On the roof of a driverless truck a hollow arch carries a sensor box of about 8 kg, and the box must not sway, since the truck finds its way by the lidar in it. You design the arch's outer skin.

Take the middle of the arch's foot as datum. Two flat cheeks, 3 mm thick, form the front and rear of the arch; the space between them is 79 mm. Their outer edge rises upright at 252 mm to each side up to a height of 55 mm, leans in to 176 mm at a height of 267 mm, and crosses level at the top. All four corners have an outside radius of 80 mm. The skin joins both cheeks, the base below and the box's floor on top, all of mild steel.

Cables run inside. The box's leads leave at the top through a 36 mm grommet in the middle. An antenna lead leaves on each side through a 14 mm grommet at height 29 mm, 5 mm toward the forks. Yearly need: 200.

Outer skin, inner skin and cheeks together make a closed box section, and that is what keeps the lidar still. The skin can therefore be thin. I use 3 mm DC01, the same as the cheeks, so both edges of a weld heat alike.

It is one strip, 79 mm wide, so it fits between the cheeks with its outer face level with their edges. The cheeks then act as templates: the strip is pushed in until it is flush, and welded.

One strip over the whole arch avoids joints at the corners, where loads from the box turn into the legs. The four corners are rolled to an 80 mm outside radius, about 20° at the lower pair and 70° at the upper pair. At 27 times the thickness this is easy for soft sheet.

The 36 mm hole at the top and the two 14 mm holes near the feet are all in straight stretches, so the grommets seat flat.

The model, in CadQuery:

```python
"""Arch back, the arch's outer skin.

x runs away from the forks and y across the truck, both from the arch's middle; z counts from the ground, so the arch's foot is at 1833.
"""

import cadquery as cq

CABLE_WAY = 36
LEAD_WAY = 14
CAB_TOP = 1828
TOWER_X = 778
BASE = (150, 534, 5)
ARCH_W = 85
ARCH_T = 3
ARCH_R = 80
ARCH_FOOT, ARCH_KNEE, ARCH_TOP, ARCH_HALF, ARCH_CROWN = CAB_TOP + BASE[2], 1888, 2100, 252, 176
ANTENNA = (773, 359)
STAY_Z = 1867


def arch_line(foot):
    """The corners of the arch's outside (y, z), from foot to foot."""
    half = [(ARCH_HALF, foot), (ARCH_HALF, ARCH_KNEE), (ARCH_CROWN, ARCH_TOP)]
    return half + [(-y, z) for y, z in half[::-1]]


outside = (
    cq.Workplane("YZ")
    .polyline(arch_line(ARCH_FOOT))
    .close()
    .extrude(ARCH_W / 2 - ARCH_T, both=True)
    .edges("|X and (not <Z)")
    .fillet(ARCH_R)
)

# the hollow runs out below the foot
inside = (
    cq.Workplane("YZ")
    .polyline(arch_line(ARCH_FOOT - 2 * ARCH_T))
    .close()
    .offset2D(-ARCH_T)
    .extrude(ARCH_W / 2, both=True)
    .edges("|X and (not <Z)")
    .fillet(ARCH_R - ARCH_T)
)

cable_way = cq.Workplane("XY", origin=(0, 0, ARCH_TOP)).circle(CABLE_WAY / 2).extrude(-ARCH_T)
lead_ways = (
    cq.Workplane("XZ", origin=(ANTENNA[0] - TOWER_X, 0, STAY_Z - 5))
    .circle(LEAD_WAY / 2)
    .extrude(ARCH_HALF, both=True)
)

result = outside.cut(inside).cut(cable_way).cut(lead_ways)
```
